We need the cross shaft for the gearbox in the middle of a drone's wing. A bevel wheel drives it, and it passes the power to a coupling at each end. It runs in oil at 4,500 rpm. The wheel brings in 86 N m, and half leaves at each end.

Measure from the middle of the case. Two ball bearings, 20 mm bore and 14 mm wide, have their inner faces 40 mm out on either side. The wheel's hub has a 20 mm bore and lies between 4 and 40 mm on one side, against that bearing. Lip seals for 20 mm run at 57 to 64 mm. The couplings have 20 mm bores that start at 78 mm and are blocked at 110 mm. Hubs and couplings have keyways for 6 x 6 mm keys, all in one line. Five a year.

The shaft has to locate the wheel endways as well as drive it. I turn it from 42CrMo4, harden and temper it, induction-harden the two seal tracks, from 56 to 65 mm on either side, to at least 55 HRC, and grind it, since bearings and seals run on the same 20 mm diameter. Tempered steel alone has about 30 HRC, and the lips, which rub at 4.7 m/s, would wear a groove in it. Hardening doesn't change the shape, so a comment in the model marks the tracks.

A 26 mm collar from -40 to +4 mm fills the space between one bearing and the wheel's hub. Bearing, collar, hub and bearing then form one stack, with no spacer or circlip. Nothing else is thicker than 20 mm, so the parts slide on from the ends.

The 20 mm diameter has an undercut at each end of the collar, 1.5 mm wide and 0.2 mm deep. Without it, grinding leaves a small radius in those corners, and a hub with a sharp edge would ride on it instead of seating on the collar: a radius of 0.3 mm could hold the wheel up to 0.3 mm off its place. The grooving tool's own corner may have a radius of 0.2 mm at most, so that it stays below the 20 mm diameter. The wheel's key seat starts at 6 mm. A groove 2 mm wide would just touch it and leave a feather edge, and this one stops 0.5 mm short.

The wheel's key is 32 mm long, 26 mm of it straight. 86 N m at 10 mm radius is 8.6 kN, and on 2.5 x 26 mm of hub that is about 133 MPa. The coupling keys carry half the torque and are 22 mm long, at about 108 MPa. The seats are 3.5 mm deep. Counting only the 16.5 mm left under them, torsion stays near 50 MPa. The ends stop at 108 mm, 2 mm short of the couplings' floors.

The model, in CadQuery:

```python
"""Centre shaft."""

import cadquery as cq

LONG_HUBS = {"Centre wheel": (32, 4), "Centre pinion": (28, 25)}  # a hub that runs on toward the apex, for a longer key: diameter, front
CENTRE_BEARING = 40
STUB_END = 108
UNDERCUT, UNDERCUT_D = 1.5, 19.6  # width and diameter of the grooves beside the collar; radius in their corners 0.2 at most

KEYS = {17: (5, 5, 3), 20: (6, 6, 3.5), 30: (8, 7, 4)}  # DIN 6885 A, by shaft: width, height, depth in the shaft


def key_seat(shaft, z, length):
    """Where a key lies in a shaft along z: on its +x side."""
    width, _, depth = KEYS[shaft]
    return (
        cq.Workplane("YZ", origin=(shaft / 2 - depth, 0, z))
        .slot2D(length, width, 90)
        .extrude(shaft / 2)
    )


CENTRE_HUB = LONG_HUBS["Centre wheel"][1]
CENTRE_KEYS = [((CENTRE_HUB + CENTRE_BEARING) / 2, 32), (STUB_END - 15, 22), (15 - STUB_END, 22)]  # middle, length

# The seal tracks, from 56 to 65 on either side, are induction-hardened to at least 55 HRC
shaft = (
    cq.Workplane("XZ")
    .polyline([
        (0, -STUB_END),
        (20 / 2, -STUB_END),
        (20 / 2, -CENTRE_BEARING - UNDERCUT),
        (UNDERCUT_D / 2, -CENTRE_BEARING - UNDERCUT),
        (UNDERCUT_D / 2, -CENTRE_BEARING),
        (26 / 2, -CENTRE_BEARING),
        (26 / 2, CENTRE_HUB),
        (UNDERCUT_D / 2, CENTRE_HUB),
        (UNDERCUT_D / 2, CENTRE_HUB + UNDERCUT),
        (20 / 2, CENTRE_HUB + UNDERCUT),
        (20 / 2, STUB_END),
        (0, STUB_END),
    ])
    .close()
    .revolve(360, (0, 0), (0, 1))
    .faces("<Z or >Z").edges("%CIRCLE").chamfer(1)
    .edges("%CIRCLE").edges(cq.selectors.RadiusNthSelector(-1)).chamfer(0.5)
)
for z, length in CENTRE_KEYS:
    shaft = shaft.cut(key_seat(20, z, length))

result = shaft
```
